For the leaf springs of a small sweeper we need the clamping piece that lies on top of each spring, over the axle: four per vehicle, 600 a year.

Everything is measured from the spring's centre bolt. The spring is 50 mm wide and flat for 50 mm fore and aft. Its bolt carries an M8 nut, 13 mm across flats, and ends 9 mm above the top leaf. Two M10 U-bolts come up from under the axle, four legs in all, 33 mm to each side and 25.5 mm fore and aft. Each leg is tightened to about 20 kN. A rubber buffer 40 mm across hangs from the frame and strikes the middle of your part at full bump, so nothing may stand up there. It sits in road spray.

The U-bolts pull down outside the spring's edges, 33 mm from the middle against 25 mm, so they bend the plate over each edge. Two legs give 2 × 20,000 × 8 = 320,000 N·mm. The weakest section runs through the middle hole, where 64 of the plate's 80 mm are left; at 10 mm thick that makes 300 MPa. S235 would yield; S355 does not.

The 10 mm also hide the centre bolt, whose end stays 1 mm below the top, so the rubber buffer lands on a flat face. A 16 mm hole clears the nut, which is 15 mm over its corners.

Four 11 mm holes take the M10 legs. The plate is 96 mm wide, which leaves 15 mm from each hole's centre to the edge, enough for the nut to sit fully. Its corners have 8 mm radii. Being symmetrical, it fits with either end forward. It is laser cut flat and powder coated, except on the underside and on a 20 mm circle round each U-bolt hole on top. These are masked, and get only a thin zinc-rich primer against the spray. A leg is about 100 mm long and stretches by only 0.14 mm at 20 kN; powder 0.08 mm thick on both faces would creep under that load and could leave the U-bolts slack. The holes also let the plate lie upside down, with powder on the spring, so the fitter must see that the face with primer all over goes down.

The model, in CadQuery:

```python
"""Spring plate."""

import cadquery as cq

SPRING_PLATE = 10
U_BOLT = (66, 51)
CENTRE_BOLT = (14, 7)
CLEAR = {3: 3.4, 4: 4.5, 5: 5.5, 6: 6.6, 8: 9, 10: 11, 12: 13.5}  # ISO 273 medium

thickness = SPRING_PLATE

panel = (
    cq.Workplane("XY")
    .box(96, 80, thickness)
    .edges("|Z")
    .fillet(8)
    .faces(">Z")
    .workplane(origin=(0, 0, 0))
    .hole(CENTRE_BOLT[0] + 2)
    .faces(">Z")
    .workplane(origin=(0, 0, 0))
    .rarray(*U_BOLT, 2, 2)
    .hole(CLEAR[10])
)

result = panel
```
